Two flat trays of electronics have to be held above the floor of a robot's sealed steel hull. A pair of supports, one under each side of the trays, does this. Design the support.

- The floor is 4 mm S235 sheet, flat here, and must stay watertight.
- Each tray is 6 mm thick and held by M6 × 16 screws from above.
- Measured from the foremost screw, the screws on each support lie in one line at 0, 147, 179 and 309 mm.
- The trays cover −9 to 157 mm and 169 to 389 mm on the same scale, and should rest along their whole length.
- Their undersides may stand 12 to 25 mm above the floor.
- Both trays together weigh about 6 kg; bumps reach 5 g.
- The hull is painted after welding.
- 200 supports a year.

The screws reach 10 mm below the tray and must not touch the sealed floor. A 16 mm square bar gives them full thread and leaves 6 mm beneath their tips. It also puts the trays within the height allowed.

I saw the bar from S235, the floor's own steel, so it welds on without trouble and is painted with the hull. Welding also avoids any hole in the floor. A bent sheet rail would need nuts for the threads; solid bar is simply drilled and tapped through at the four screw places.

The bar is 405 mm long, so it runs 2 mm past the front tray and 5 mm past the rear one. Load doesn't decide the section: 6 kg at 5 g is about 290 N, or 37 N on each of eight screws.

The model, in CadQuery:

```python
"""Floor rail. y runs rearward, with the foremost screw, the brief's zero, at y = -294; z = 0 is at half the bar's height."""

import cadquery as cq

RAIL = 16
RAIL_FROM = -305
RAIL_TO = 100
POWER_TRAY, SIGNAL_TRAY = (-125, 95), (-303, -137)
TRAY_SCREW_YS = {POWER_TRAY: (-115, 15), SIGNAL_TRAY: (-294, -147)}  # y of each tray's screws
RAIL_HOLES = [*TRAY_SCREW_YS[POWER_TRAY], *TRAY_SCREW_YS[SIGNAL_TRAY]]

rail = (
    cq.Workplane("XY")
    .center(0, (RAIL_FROM + RAIL_TO) / 2)
    .box(RAIL, RAIL_TO - RAIL_FROM, RAIL)
    .faces(">Z")
    .workplane(origin=(0, 0, 0))
    .pushPoints([(0, y) for y in RAIL_HOLES])
    .hole(6)
)

result = rail
```
